Five solenoid valves of one lane in a wafer scrubber need a common supply of clean, dry air at 5.5 bar, and this header feeds and carries them. Each valve is a 20 mm cylinder on an M5 stud 6 long with a 2.5 bore, and has hose ports on one side that reach 18.5 from its axis and sweep round as it is screwed in; the supply comes through an elbow with an M12 x 1 thread, 8 long, from a hose of 5.5 bore. The header is held from behind through a 1.52 mm sheet with two 4.5 holes, 33 and 123 from the inlet end, and has 175 of length before the sheet's folded top; 80 a year.

A valve sweeps a radius of 18.5 as it goes in, and its neighbour's body takes 10, so the ports stand 30 apart: 1.5 more than the 28.5 needed. Five of them fit a bar 152 long.

The header is sawn from 25.4 x 31.75 aluminium bar, then drilled and tapped in a jig. It stays bare, which dry air allows. The inlet end is faced after sawing, because the elbow's parallel thread seals against it; no other face needs milling.

One 10.5 gallery is drilled from the inlet end and stops 10 short of the other, so there is no plug to leak. Its 87 mm² is over three times the hose's 24 mm², and also the 25 mm² of all five studs, so valves that work together don't starve each other. The M12 x 1 inlet is tapped into its mouth.

The gallery lies 20 above the back. That leaves 6.5 of thread for the 6 mm studs in front, and 3.75 of metal between it and the two blind M4 holes behind.

CAD program (build123d, mm):

```python
"""Air header."""

import itertools
from build123d import *

AXES = {"X": (1, 0, 0), "Y": (0, 1, 0), "Z": (0, 0, 1)}


def about(size, middle=0):
    return middle - size / 2, middle + size / 2


def grid(us, vs):
    return list(itertools.product(us, vs))


def row(first, pitch, count):
    return [first + pitch * n for n in range(count)]


BAR = 25.4
TUBE = 31.75
SMALL_BUSH = 12
HEADER_L, HEADER_PORTS, HEADER_SCREWS, GALLERY = 152, row(18, 30, 5), (33, 123), (10.5, 142)  # at this pitch a valve screws in past its neighbours


def rectangle(u, v, radius=0):
    with BuildSketch() as sketch:
        with Locations((sum(u) / 2, sum(v) / 2)):
            Rectangle(abs(u[1] - u[0]), abs(v[1] - v[0]))
        if radius:
            fillet(sketch.vertices(), radius)
    return sketch.sketch


def circles(d, centres=((0, 0),)):
    with BuildSketch() as sketch:
        with Locations(*centres):
            Circle(d / 2)
    return sketch.sketch


def pad(sketch, axis, span, mode=Mode.ADD):
    plane = {"X": Plane.YZ.offset(span[0]), "Y": Plane.XZ.offset(-span[0]), "Z": Plane.XY.offset(span[0])}[axis]
    extrude(plane * sketch, span[1] - span[0], dir=AXES[axis], mode=mode)


def pocket(sketch, axis, span):
    pad(sketch, axis, span, Mode.SUBTRACT)


def block(x, y, z, radius=0):
    pad(rectangle(x, y, radius), "Z", z)


def drill(d, span, centres=((0, 0),), axis="Z"):
    pocket(circles(d, centres), axis, span)


def header():
    """A gallery along y with an M12 x 1 inlet at y = 0, and five M5 ports in front. The back is z = 0."""
    block(about(BAR), (0, HEADER_L), (0, TUBE))
    drill(GALLERY[0], (0, GALLERY[1]), [(0, 20)], "Y")
    drill(SMALL_BUSH, (0, 12), [(0, 20)], "Y")
    drill(5, (20, TUBE), grid([0], HEADER_PORTS))
    drill(4, (0, 11), grid([0], HEADER_SCREWS))


with BuildPart() as part:
    header()

result = part.part
```
